Wires run along the axis of a robot's forearm joint, inside a shaft that spins at 5,000 rpm. A lining has to keep the two apart.

It is bonded into a bush on the forearm: a 16.1 mm seat, 29 mm long, with a stop shoulder. Measured from that shoulder, the spinning shaft's bore is 19 mm, narrowing to 17.5 mm at a pulley. At 65.5 mm a fixed nylon guide begins, with a socket of 16.6 mm, 5 mm deep. The lining's end turns in it by 190° each way and must draw straight out when the forearm is removed.

The guide's own throat is 14.5 mm, and the harness needs no less anywhere. There is no load but the rubbing of wires. Make 1,000 a year.

The lining has to be thin: it fits a 16.1 mm seat outside and must not be narrower than 14.5 mm inside. Drawn tube of 16 mm with a 0.5 mm wall gives a 15 mm bore and stays 0.75 mm clear of the pulley.

At that wall, plastic would be easily bent into the spinning shaft. Stainless steel 304 is stiff and needs no coating that could wear off in the nylon guide or flake among the wires.

The length is 65.5 mm from shoulder to guide plus 4 mm of engagement, 69.5 mm in all. That leaves 1 mm before the socket's floor, so the end never jams. With no bead or groove on it, the tube turns in the guide and draws out with the forearm.

It is sawn from stock tube and deburred at both ends, with nothing else to machine.

The part in build123d (millimetres):

```python
"""J4 pipe."""

from collections import namedtuple
from build123d import *

Unit = namedtuple("Unit", "od flange pcd screw body depth out_z in_z bore shaft out_d out_pcd out_count out_start out_screw in_d in_pcd web pipe pipe_bore bush")
UNIT_25 = Unit(115, 9, 102, 4, 90, 27.5, 21, -33.5, 29, 35, 76, 57, 12, 0, 4, 42, 35.5, 7, 20, 19, 42)
UNIT_20 = Unit(95, 7, 84, 3, 74, 25.5, 19, -31.5, 21, 26, 62, 46, 8, 22.5, 4, 35, 29, 7, 16, 15, 32)
UNIT_17 = Unit(84, 7, 74, 3, 64, 28.5, 20, -35.5, 19, 24, 54, 40, 12, 0, 3, 32, 25.5, 8, 16, 15, 32)
Motor = namedtuple("Motor", "unit od stack overhang gap bore bearing tail_bore brake_d brake_h pcd encoder_d lead_angle")
MOTOR_85 = Motor(UNIT_25, 85, 13, 5.5, 63, 51, (25, 37, 7), 21.5, 70, 18, 62, 46, 120)
MOTOR_70 = Motor(UNIT_20, 70, 10, 5, 51, 40, (20, 32, 7), 17.5, 56, 14, 49, 40, -30)
HOUSING_END = 9
STACK_DROP = 6
FLOOR_DROP = 26
ENCODER_H = 10
PILLAR_H = 12
J4_SEAT = 94
J4_MOTOR_X = 45
J4_BRACKET_T = 3
PIPE_SOCKET = 4
MOUTH_GAP = 1.5
MOUTH_X = J4_MOTOR_X + J4_BRACKET_T + 1 - MOUTH_GAP


def motor_levels(motor):
    """Heights in a drive, from the seat of the reducer's flange: top of the stack, floor and end of the housing, backs of the brake and the encoder."""
    floor = motor.unit.in_z - FLOOR_DROP
    end = floor - HOUSING_END
    return motor.unit.in_z - STACK_DROP, floor, end, end - motor.brake_h, end - motor.brake_h - ENCODER_H


def pipe_length(unit, end):
    return unit.out_z - 1 - end + PIPE_SOCKET


PIPES = {"large": (UNIT_25, pipe_length(UNIT_25, motor_levels(MOTOR_85)[3] - PILLAR_H)), "J3": (UNIT_20, pipe_length(UNIT_20, motor_levels(MOTOR_70)[3] - PILLAR_H)),
         "J4": (UNIT_17, pipe_length(UNIT_17, MOUTH_X - J4_SEAT))}


def pipe(unit, length):
    with BuildPart() as tube:
        with BuildSketch():
            Circle(unit.pipe / 2)
            Circle(unit.pipe_bore / 2, mode=Mode.SUBTRACT)
        extrude(amount=length)
    return tube.part


result = pipe(*PIPES['J4'])
```
